- Hinge pin of a small finger joint that swings 90 degrees, some hundreds of times a day.
- Fork: 13.8 mm over its two cheeks, each 3.2 mm thick, with 2.9 mm holes in which the pin must not turn. The holes are countersunk to 3.5 mm at the outer faces.
- Tongue between them: 6.8 mm wide in a gap of 7.4 mm, with a 3.05 mm hole that turns on the pin.
- Load across the pin: about 27 N, from the cords that pass the joint.
- It goes in from one side and must not be pushed through.
- The finger may be 17 mm wide over everything.
- Sweat and rinsing; ten a year.

Printer filament of 2.85 mm fits both holes as it comes, so the shank needs no turning. Each cheek carries 13.5 N at 1.9 mm from the tongue. The tongue spreads its load along the pin, so each half of it acts another 1.7 mm further in, and the pin bends most at its middle. That is 13.5 N at 3.6 mm, or 49 N mm, on a section modulus of 2.27 mm3, or 21 MPa. PETG yields at about 45 and doesn't mind water.

The shank is 13.9 mm long, the width of the fork plus 0.1 mm for glue under the head. Its tip has a 0.2 mm chamfer to find the holes. The other end is formed into a head 3.6 mm wide and 0.6 mm high, which stops it at the cheek and brings the joint to 14.5 mm over all. It overlaps the countersink by only 0.05 mm all round: a head that comes out under 3.5 mm sinks in a little, but can't pass the 2.9 mm hole. The head is made on the bench before fitting, so no heat comes near the printed fork. The pin is pushed in cold and glued in the cheeks.

The model, in CadQuery:

```python
"""Middle pin."""

import cadquery as cq


class Hinge:
    def __init__(self, width, head, head_height):
        self.width = width
        self.head = head
        self.head_height = head_height


MIDDLE = Hinge(13.8, 3.6, 0.6)
PIN_D = 2.85
PIN_LEAD = 0.2
HEAD_GAP = 0.1  # under the head, for the glue


def pin_shank(hinge):
    """From the far cheek's face to the head."""
    return hinge.width + HEAD_GAP


hinge = MIDDLE

result = (
    cq.Workplane("XY")
    .circle(PIN_D / 2)
    .extrude(pin_shank(hinge))
    .faces("<Z")
    .edges()
    .chamfer(PIN_LEAD)
    .faces(">Z")
    .workplane()
    .circle(hinge.head / 2)
    .extrude(hinge.head_height)
    .faces(">Z")
    .edges()
    .fillet(hinge.head_height / 2)
)
```
